Behind a reflow oven's chamber, a fan shroud takes up the middle of the rear wall. This part insulates the wall on either side of it. Sizes are for the right; the left is its mirror image. x is from the middle plane, y back from the case front, z up from the bench.
- Neighbours: shroud at x = 62 and the fan's round felt seal to x = 63; side insulation at x = 123.6; case floor at z = 13; roof insulation at z = 102.
- In front, the shroud's welded flange ends at y = 217. Behind, the body of a drawer switch begins at y = 231.
- A drawer slide passes through at x = 94 to 104, up to z = 34.5. Beside it a striker passes, out to x = 112 and up to z = 23. Neither may rub.
- The wall runs about 160 °C above the space behind. Lose no more than 6 W a side.
- Two per oven, so 6,000 a year.

The heat loss sets the thickness. Ceramic fibre board conducts about 0.08 W/mK, and the piece covers some 0.005 m². At 12 mm it passes 0.08 x 0.005 x 160 / 0.012 = 5.3 W. Half the thickness would pass twice that. From y = 217 the board ends at y = 229, 2 mm short of the switch's body.

The board fills the space from x = 63 to 123.6 and from the floor to the roof's insulation, so its edges butt on the neighbours, apart from 1 mm beside the shroud that keeps it clear of the felt.

One stepped notch at the foot lets the drawer's parts through. It clears the slide by 1 mm a side and 2.5 mm above, and the striker by 1.5 mm and 2 mm. A plain rectangle of the slide's height, taken out to the striker, would bare more of the wall.

The outline is routed, so the notch's inside corners have a radius of 3.5 mm. The piece is flat and the same through its thickness: turned over, it serves on the left, and one shape covers all 6,000.

The part in build123d (millimetres):

```python
"""Rear insulation. The board to the right of the shroud; turned over, it serves at the left.

It is drawn lying flat: x is from the middle plane, y is the height above the bench, and z runs forward from the board's rear face.
"""

from build123d import *

STEEL = 1.0
STAINLESS = 0.8
FOOT_H = 12
FLOOR_Z = FOOT_H + STEEL
CHAMBER_HALF = 122
WALL_X = CHAMBER_HALF + STAINLESS
HOOD_T = 0.5
ROOF_Z = 102
PASS_W, PASS_Z, STRIKER_PASS_X, STRIKER_PASS_Z = 12, 37, 113.5, 25  # openings for slides and strikers in the rear wall; no finger passes beside them
LAGGING = 12
FAN_GASKET_D = 126
ROUTED_R = 3.5  # inside corners of fibre board
LAGGING_X = WALL_X + STAINLESS
SLIDE_T = 10
SLIDE_X = 94
RUNNER_X = SLIDE_X + SLIDE_T


def rear_passes():
    """Notches up from the floor: one over each slide, and a low one for the striker beside it."""
    with BuildSketch() as notches:
        with GridLocations(2 * SLIDE_X + SLIDE_T, 0, 2, 1):
            Rectangle(PASS_W, PASS_Z, align=(Align.CENTER, Align.MIN))
        with Locations((RUNNER_X, 0)):
            Rectangle(STRIKER_PASS_X - RUNNER_X, STRIKER_PASS_Z, align=Align.MIN)
        mirror(about=Plane.YZ)
    return notches.sketch


with BuildPart() as board:
    with BuildSketch() as outline:
        with Locations((FAN_GASKET_D / 2, FLOOR_Z)):
            Rectangle(LAGGING_X - FAN_GASKET_D / 2, ROOF_Z - FLOOR_Z, align=Align.MIN)
        add(rear_passes(), mode=Mode.SUBTRACT)
        fillet(outline.vertices().filter_by_position(Axis.Y, PASS_Z - HOOD_T, PASS_Z + HOOD_T), ROUTED_R)
        fillet(outline.vertices().sort_by_distance((STRIKER_PASS_X, STRIKER_PASS_Z))[0], ROUTED_R)
    extrude(amount=LAGGING)

result = board.part
```
